This part bolts a servo motor to its machine, carries the drive-end bearing and holds the shaft seal. From the mounting face, forward positive, in mm: flange 142 square with four 11 holes on a 165 circle; pilot 130 h7, 5 high; seal 78 x 8 from +2 to +10; bearing 52 x 15 from -15.5 to -0.5, held by a 74 x 2 ring with four M4 on a 63 circle; octagonal stator, 140 across flats, at -22, with four M5 bolts in alternate corners and two 4 mm pins in opposite others, on a 140 circle. Coil heads reach -9 between radii 43.5 and 58, but only 50.5 at top and bottom, where M8 DIN 580 eyes with 13 mm shanks screw in. The rotor reaches -18.5. The bearing brings 1,256 N radially, and peak torque is 7 N m. Coolant splashes it; 20,000 are needed a year.

Bearing, seal and pilot must share one axis, so I want them in one piece and cut in one chucking. At 20,000 a year that piece is a die casting in A380, with 0.5 of stock on the turned faces.

The bearing sits in a hub 61 across, tied by eight radial ribs of 3.4 to the front wall. The ribs slope away from the coil heads. The bearing's seat carries 1,256 / (52 x 15) = 1.6 MPa, which is little for this alloy.

The flange is 9 thick. Pockets 3.5 deep thin its corners from behind, and leave a rim and a full seat at each mounting hole. Tie-bolt and pin holes sit in lugs inside the octagon's corners.

Two slides core the holes for the eyes. The thread is 13.5 deep, so a 13 mm shank goes fully home. The metal round it ends at a radius of about 52.5, clear of the coil head at 50.5.

The model, in CadQuery:

```python
"""Front bracket."""

import math
import cadquery as cq

FLANGE, FLANGE_T, CORNER_D, CORNER_R, COLLAR_BLEND = 142, 9, 190, 2.5, 0.5
LAND, LAND_STEP = 4, 0.75  # front land of the flange's edge, ahead of the die's parting
MOUNT_PCD, MOUNT_D = 165, 11
MOUNT_SEAT, POCKET_RIM, POCKET_DEPTH = 19, 3, 3.5  # back of the flange
PILOT_D, PILOT_H = 130, 5
BOSS_D, BOSS_H = 88, 10
EYE_M, EYE_AT, EYE_BOSS_D = 8, -6, 12  # M8 lifting eyes, top and bottom
EYE_DEPTH, EYE_DRILL, EYE_FOOT = 13.5, 15.5, 52.5  # a DIN 580 eye with its shank of 13 seats on its collar
GATE_PAD = (20, 35)  # flat pad on the top edge, from and to
GUSSET = (31, -15, 39)  # web behind that pad: its tip across and along, and its toe
BODY_AF = 140
BODY_R = 3
STACK_FRONT = -22
TIE_PCD = 140
TIE_M = 5
TIE_ANGLE = 22.5
TIE_DEPTH = 11
DOWEL_D = 4
DOWEL_ANGLE = 157.5
DOWEL_DEPTH = 7
STOCK, DRAFT, CORE_DRAFT, BORE_DRAFT = 0.5, 1.5, 2, 3
WALL, RIB, LUG_R = 3.5, 3.4, 4.75
LEAD_IN, TOOL_R = 0.5, 0.5
ROOM_AF = BODY_AF - 2 * WALL
METRIC = {2.5: (0.45, 2.05, 2.9), 3: (0.5, 2.5, 3.4), 4: (0.7, 3.3, 4.5), 5: (0.8, 4.2, 5.5), 8: (1.25, 6.8, 9)}
FRONT_BEARING = (25, 52, 15, 33.6)  # 6205
FRONT_SEAT = -15.5
FRONT_HUB_D, FRONT_SHOULDER_D, FRONT_SHOULDER_T = 61, 46, 2
RETAINER_AT = FRONT_SEAT + FRONT_BEARING[2]
RETAINER_FLOOR = RETAINER_AT - 0.15  # the outer ring stands proud by more than its width strays, so the retainer clamps it
RETAINER_D = 74
RETAINER_PCD = 63
RETAINER_M = 4
RETAINER_DEPTH = 9.5
SEAL_D = 78
SEAL_W = 8
SEAL_AT = BOSS_H - SEAL_W


def tan(degrees):
    return math.tan(math.radians(degrees))


def outline(corners):
    """A sketch through (x, y) corners; a third number rounds that corner."""
    if sum(a[0] * b[1] - a[1] * b[0] for a, b in zip(corners, corners[1:] + corners[:1])) < 0:
        corners = corners[::-1]
    points = [corner[:2] for corner in corners]
    sketch = cq.Sketch().polygon(points + points[:1])
    for x, y, radius in (corner for corner in corners if len(corner) == 3):
        sketch = sketch.reset().vertices(cq.selectors.NearestToPointSelector((x, y, 0))).fillet(radius)
    return sketch.reset()


def section(corners):
    """Half of a round piece's section, in (radius, height) corners."""
    return cq.Workplane("XZ").placeSketch(outline(corners))


def octagon(across):
    return cq.Sketch().rect(across, across).rect(across, across, angle=45, mode="i")


def polar(pcd, count, start):
    """Places on a pitch circle, each turned to face outwards."""
    return [cq.Location((0, 0, 0), (0, 0, 1), start + 360 * k / count) * cq.Location((pcd / 2, 0, 0)) for k in range(count)]


def ring(tool, pcd, count, start, z=0):
    """Copies of a tool on a pitch circle at height z."""
    places = cq.Workplane("XY", origin=(0, 0, z)).pushPoints(polar(pcd, count, start))
    return places.eachpoint(lambda place: tool.val().moved(place), True)


def from_back(tool):
    """Turns a tool to work from z = 0 up."""
    return tool.rotate((0, 0, 0), (0, 1, 0), 180)


def at_eyes(tool):
    """A tool at both lifting eyes, working in from the flange's edge."""
    top = tool.rotate((0, 0, 0), (1, 0, 0), -90).translate((0, FLANGE / 2, EYE_AT))
    return top.union(top.rotate((0, 0, 0), (0, 0, 1), 180))


def room_outline():
    """Inside of a bracket at its joint, with lugs for the tie bolts and dowels."""
    return (
        octagon(ROOM_AF)
        .push(polar(TIE_PCD, 4, TIE_ANGLE))
        .circle(LUG_R, mode="s")
        .reset()
        .push(polar(TIE_PCD, 2, DOWEL_ANGLE))
        .circle(LUG_R, mode="s")
        .reset()
        .vertices()
        .fillet(3.5)
    )


def drill_depth(size, depth):
    return depth + round(2 * METRIC[size][0] * 2) / 2


def tapped(size, depth, drilled=None):
    """A blind tapped hole with a countersunk mouth, from z = 0 down."""
    r, core, sink, floor = size / 2, METRIC[size][1] / 2, 0.05 * size, -(drilled or drill_depth(size, depth))
    return section([(0, 0), (r + sink, 0), (r, -sink), (r, -depth), (core, -depth), (core, floor), (0, floor)]).revolve()


def dowel_hole(diameter=DOWEL_D, depth=DOWEL_DEPTH):
    """Reamed H7, from z = 0 down."""
    r = diameter / 2
    return section([(0, 0), (r + 0.3, 0), (r, -0.3), (r, -depth), (r - 0.1, -depth), (r - 0.1, -depth - 1), (0, -depth - 1)]).revolve()


def core_pin(diameter, depth):
    """A cored hole, from z = 0 down."""
    return section([(0, 0), (diameter / 2, 0), (diameter / 2 - depth * tan(CORE_DRAFT), -depth, 0.6), (0, -depth)]).revolve()


def ribs(profile, count, start, root, height):
    """Radial ribs with draft, standing on the plane z = root and trimmed to a round profile."""
    return (
        cq.Workplane("XY", origin=(0, 0, root))
        .pushPoints(polar(90, count, start))
        .rect(60, RIB)
        .extrude(height, taper=DRAFT)
        .intersect(section(profile).revolve())
    )


def front_room():
    """What the core half of the die leaves hollow."""
    joint, ceiling, crown = STACK_FRONT - STOCK, RETAINER_AT - 4, PILOT_H - WALL
    hub, hub_end = FRONT_HUB_D / 2, FRONT_SEAT - FRONT_SHOULDER_T
    inner, outer = SEAL_D / 2 + WALL, PILOT_D / 2 - 4
    room = (
        cq.Workplane("XY", origin=(0, 0, joint))
        .placeSketch(room_outline())
        .extrude(ceiling - joint, taper=CORE_DRAFT)
        .faces(">Z")
        .edges()
        .fillet(1.5)
    )
    room = room.union(section([(inner - 1.5, ceiling - 1), (inner - 1.5, ceiling), (inner, ceiling, 1.2), (inner + 0.4, crown, 1.5), (outer - 0.4, crown, 1.5),
                               (outer, ceiling, 1), (outer + 1.2, ceiling), (outer + 1.2, ceiling - 1)]).revolve())
    # bearing hub, ribs and bosses for the retainer's screws
    room = room.cut(section([(0, hub_end), (hub - 0.5, hub_end, 1), (hub, ceiling, 1.5), (hub + 2, ceiling), (hub + 2, 0), (0, 0)]).revolve())
    room = room.cut(ribs([(hub - 2, crown + 1), (hub - 2, hub_end + 2), (hub + 1, hub_end + 2), (inner + 3, ceiling - 1, 5), (75, ceiling - 1), (75, crown + 1)],
                         8, TIE_ANGLE, crown + 1, hub_end - crown))
    boss_depth = RETAINER_DEPTH + 3
    boss = section([(0, 0), (4.6, 0), (4.1, -boss_depth), (0, -boss_depth)]).revolve()
    room = room.cut(ring(boss, RETAINER_PCD, 4, TIE_ANGLE, ceiling + 1))
    return room.cut(eye_pads())


def eye_pads():
    """Metal round the lifting eyes' threads."""
    r = EYE_BOSS_D / 2
    pad = outline([(-r, EYE_AT - r, r - 0.5), (r, EYE_AT - r, r - 0.5), (r + 0.8, PILOT_H), (-r - 0.8, PILOT_H)])
    foot = EYE_AT - r - 1
    return (
        cq.Workplane("XZ")
        .placeSketch(pad)
        .extrude(FLANGE / 2, both=True)
        .cut(section([(0, foot), (EYE_FOOT + 0.1, foot), (EYE_FOOT - 0.7, foot + 20), (0, foot + 20)]).revolve())
    )


def flange_pads():
    """Bosses round the lifting eyes, and the gate pad with its web, all flush with the flange's edge."""
    (start, end), (tip, back, toe) = GATE_PAD, GUSSET
    front = cq.Workplane("XY", origin=(0, 0, -LAND)).rect(FLANGE, FLANGE).extrude(LAND + STOCK, taper=DRAFT)
    rear = cq.Workplane("XY", origin=(0, 0, -LAND)).rect(FLANGE, FLANGE).extrude(STACK_FRONT + LAND, taper=DRAFT)
    bosses = cq.Workplane("XZ", origin=(0, 0, EYE_AT)).circle(EYE_BOSS_D / 2).extrude(FLANGE, both=True)
    gate = (
        cq.Workplane("XZ", origin=(0, FLANGE / 2 + 1, 0))
        .placeSketch(outline([(start + 0.3, STOCK), (start, -LAND), (start + 3, back), (tip, back, 3), (toe, 1 - FLANGE_T), (end, -LAND), (end - 0.3, STOCK)]))
        .extrude(14)
    )
    return front.union(rear).intersect(bosses.union(gate))


def flange_pockets():
    """They thin the flange's corners from behind, and leave a rim and a seat for each bolt."""
    mouths = (
        cq.Sketch()
        .rect(FLANGE - 2 * POCKET_RIM, FLANGE - 2 * POCKET_RIM)
        .regularPolygon((BODY_AF / 2 + 1) / math.cos(math.pi / 8), 8, 22.5, mode="s")
        .push(polar(MOUNT_PCD, 4, 45))
        .rect(2 * MOUNT_SEAT, MOUNT_SEAT, mode="s")
        .reset()
        .push([(GUSSET[2] + 1 - MOUNT_SEAT / 2, FLANGE / 2)])
        .rect(MOUNT_SEAT, MOUNT_SEAT + 10, mode="s")
        .reset()
        .vertices()
        .fillet(1.5)
    )
    return cq.Workplane("XY", origin=(0, 0, -FLANGE_T)).placeSketch(mouths).extrude(POCKET_DEPTH, taper=2 * BORE_DRAFT)


def eye_cores():
    """Two slides core the holes for the lifting eyes."""
    return at_eyes(core_pin(METRIC[EYE_M][1] - STOCK, EYE_DRILL))


def flange_plate(side, height):
    """One side of the flange, from the die's parting."""
    edge = cq.Sketch().rect(side, side).circle(CORNER_D / 2, mode="i").vertices().fillet(CORNER_R)
    return cq.Workplane("XY", origin=(0, 0, -LAND)).placeSketch(edge).extrude(height, taper=DRAFT)


def front_casting():
    """As it leaves the die, with stock on the faces that are machined."""
    pilot, boss, seal, recess = PILOT_D / 2 + STOCK, BOSS_D / 2 + STOCK, SEAL_D / 2 - STOCK, RETAINER_D / 2 + 0.5 - STOCK
    bore, shoulder, lean = FRONT_BEARING[1] / 2 - STOCK + 0.1, FRONT_SHOULDER_D / 2 - STOCK, tan(BORE_DRAFT)
    collar = -STACK_FRONT - FLANGE_T
    body = octagon(BODY_AF + 2 * collar * tan(DRAFT)).vertices().fillet(BODY_R + collar * tan(DRAFT))
    casting = (
        flange_plate(FLANGE, LAND - FLANGE_T)
        .union(flange_plate(FLANGE - 2 * LAND_STEP, LAND + STOCK))
        .union(cq.Workplane("XY", origin=(0, 0, -FLANGE_T)).placeSketch(body).extrude(-collar - STOCK, taper=DRAFT))
    )
    flange_back = casting.faces("|Z").faces(cq.selectors.NearestToPointSelector((0, 0, -FLANGE_T))).val()
    casting = casting.newObject(flange_back.innerWires()[0].Edges()).fillet(COLLAR_BLEND)
    casting = casting.union(flange_pads())
    casting = casting.union(section([(0, 0), (pilot + 2, 0), (pilot + 2, STOCK), (pilot + 0.2, STOCK, 0.8), (pilot, PILOT_H + STOCK, 0.8), (boss + 0.2, PILOT_H + STOCK, 0.8),
                                     (boss, BOSS_H + STOCK, 0.8), (0, BOSS_H + STOCK)]).revolve())
    casting = casting.cut(front_room())
    casting = casting.cut(section([(0, BOSS_H + 1), (seal + 0.1, BOSS_H + 1), (seal + 0.1 - SEAL_W * lean, SEAL_AT + STOCK, 0.5), (recess, SEAL_AT + STOCK),
                                   (recess - 0.2, RETAINER_FLOOR + STOCK, 0.8), (bore, RETAINER_FLOOR + STOCK), (bore - 0.55, FRONT_SEAT + STOCK, 0.8),
                                   (shoulder, FRONT_SEAT + STOCK), (shoulder - 0.3, STACK_FRONT), (0, STACK_FRONT)]).revolve())
    mount = section([(0, 0), (MOUNT_D / 2 - STOCK - 0.3, 0), (MOUNT_D / 2 - STOCK + 0.1, FLANGE_T + STOCK), (0, FLANGE_T + STOCK)]).revolve()
    return (
        casting.cut(flange_pockets())
        .cut(eye_cores())
        .cut(ring(mount, MOUNT_PCD, 4, 45, -FLANGE_T))
        .cut(ring(core_pin(METRIC[RETAINER_M][1] - 0.2, RETAINER_DEPTH), RETAINER_PCD, 4, TIE_ANGLE, RETAINER_FLOOR + STOCK))
        .cut(ring(from_back(core_pin(METRIC[TIE_M][1] - 0.2, TIE_DEPTH + 2)), TIE_PCD, 4, TIE_ANGLE, STACK_FRONT - STOCK))
        .cut(ring(from_back(core_pin(DOWEL_D - 0.3, TIE_DEPTH + 3)), TIE_PCD, 2, DOWEL_ANGLE, STACK_FRONT - STOCK))
    )


FRONT_OUTSIDE = [(CORNER_D / 2 + 1, 0), (PILOT_D / 2, 0, TOOL_R), (PILOT_D / 2, PILOT_H - LEAD_IN), (PILOT_D / 2 - LEAD_IN, PILOT_H),
                 (BOSS_D / 2, PILOT_H, TOOL_R), (BOSS_D / 2, BOSS_H - LEAD_IN), (BOSS_D / 2 - LEAD_IN, BOSS_H)]
FRONT_INSIDE = [(SEAL_D / 2 + 0.3, BOSS_H), (SEAL_D / 2, BOSS_H - 0.8), (SEAL_D / 2, SEAL_AT, TOOL_R), (RETAINER_D / 2 + 0.5, SEAL_AT),
                (RETAINER_D / 2 + 0.5, RETAINER_FLOOR, TOOL_R), (FRONT_BEARING[1] / 2 + LEAD_IN, RETAINER_FLOOR), (FRONT_BEARING[1] / 2, RETAINER_FLOOR - LEAD_IN),
                (FRONT_BEARING[1] / 2, FRONT_SEAT, TOOL_R), (FRONT_SHOULDER_D / 2, FRONT_SEAT)]

bracket = (
    front_casting()
    .intersect(section([(FRONT_OUTSIDE[0][0], STACK_FRONT), *FRONT_OUTSIDE, *FRONT_INSIDE, (FRONT_SHOULDER_D / 2, STACK_FRONT)]).revolve())
    .copyWorkplane(cq.Workplane("XY"))
    .pushPoints(polar(MOUNT_PCD, 4, 45))
    .cskHole(MOUNT_D, MOUNT_D + 0.6, 90)
    .cut(at_eyes(tapped(EYE_M, EYE_DEPTH, EYE_DRILL)))
    .cut(ring(tapped(RETAINER_M, RETAINER_DEPTH), RETAINER_PCD, 4, TIE_ANGLE, RETAINER_FLOOR))
    .cut(ring(from_back(tapped(TIE_M, TIE_DEPTH)), TIE_PCD, 4, TIE_ANGLE, STACK_FRONT))
    .cut(ring(from_back(dowel_hole()), TIE_PCD, 2, DOWEL_ANGLE, STACK_FRONT))
)

result = bracket
```
